- Carries the wrist's tilting drive along a robot's forearm: 38 N m at peak, up to 2,000 rpm.
- Datum: the part's front end. End fittings have their shoulders at 0 and 1,455 mm, and are joined to it for good.
- Ball bearings hold the shaft at 230 mm (bore 55 mm, less a thin collar) and, on the rear fitting, at 1,547 mm.
- A second shaft, a 20 mm steel bar of 2.5 kg/m, turns inside at up to 2,900 rpm. Its bearings are 32 mm outside and sit in rubber rings in this part.
- The shaft must not whirl below 3,300 rpm.
- Dry, closed space.
- 600 a year.

Torque hardly matters here: 38 N m puts 3 MPa of shear into a 50 x 4 mm tube. Whirling decides the section. Between bearings 1,317 mm apart, this tube with the inner bar's weight on it whirls at about 3,700 rpm, above the 3,300 asked.

The outside leaves 2.4 mm all round for the collar under the 55 mm bearing. The bore of 42 mm leaves 5 mm of rubber all round the inner shaft's 32 mm bearings.

Precision tube in S355 is round and even enough to use as it comes, and it welds to the end fittings. So the only step before welding is to saw it to 1,455 mm with square ends. The fittings centre it, and no seat has to be turned on a long, thin part that would chatter in the lathe.

The model, in CadQuery:

```python
"""Shaft tube."""

import cadquery as cq

FOREARM_LENGTH = 1730
TUBE_START = 230
TUBE_END = -45

SHAFT_TUBE = (50, 4, FOREARM_LENGTH + TUBE_END - TUBE_START)  # diameter, wall, length


def tube(d, wall, length):
    return cq.Workplane("XY").circle(d / 2).circle(d / 2 - wall).extrude(length)


result = tube(*SHAFT_TUBE)
```
